A ball screw runs above an aluminium deck in two bought bearing supports, and its height must match a nut that hangs from a sliding carriage. Provide the piece that goes under each support and takes up the height error of the assembly.

The nominal gap from deck to support is 6 mm. Both supports are 60 mm wide across the screw and stand between two 6 mm dowels, 60.04 mm apart. The floating one is 20 mm long, with two M6 screws on its middle line, 23 mm each side of the screw's axis. The fixed one is 25 mm long, with four M6 screws, also 23 mm each side but 6.5 mm ahead of and behind its middle.

The screw pushes with up to 800 N. The place is dry but dusty. Four pieces a year, and I would rather stock one kind than two.

The two supports differ in their length and their screw rows, and slots let one piece fit both patterns. Each slot is 6.6 mm wide and 19.6 mm long: it takes either a single M6 on the middle line or a pair 13 mm apart.

The piece is 25 mm long, the length of the larger support, which leaves 2.7 mm of metal beyond each slot. It is 60 mm wide, so the same dowels that place the support also place the shim. They leave it only 0.04 mm of play, so the width is milled to 60 mm +0/−0.1; at a general ±0.3 mm it might not go in.

I mill it from 6061 aluminium, leave it 7 mm thick at first, and face it to the thickness measured at assembly, nominally 6 mm as drawn. A piece cut to 6 mm beforehand could not fill a larger gap. One solid piece does this better than a stack of foils, which would settle under the screws and let the height drift. The screws clamp it flat, and the 800 N passes through the clamped faces by friction, so strength does not decide anything here.

The part in CadQuery (millimetres):

```python
"""Support shim."""

import cadquery as cq

CLEAR = {3: 3.4, 4: 4.5, 5: 5.5, 6: 6.6, 8: 9, 10: 11}


def both(*sizes):
    return [s * size for size in sizes for s in (-1, 1)]


SHIM = (25, 60, 6)
SUPPORT_ROWS, SUPPORT_SCREWS_Y = ((0,), both(6.5)), both(23)  # rows of the floating support, then of the fixed one

result = (
    cq.Workplane("XY")
    .box(*SHIM, centered=(True, True, False))
    .faces(">Z")
    .workplane(origin=(0, 0, 0))
    .pushPoints([(0, y) for y in SUPPORT_SCREWS_Y])
    .slot2D(2 * SUPPORT_ROWS[1][1] + CLEAR[6], CLEAR[6])
    .cutThruAll()
)
```
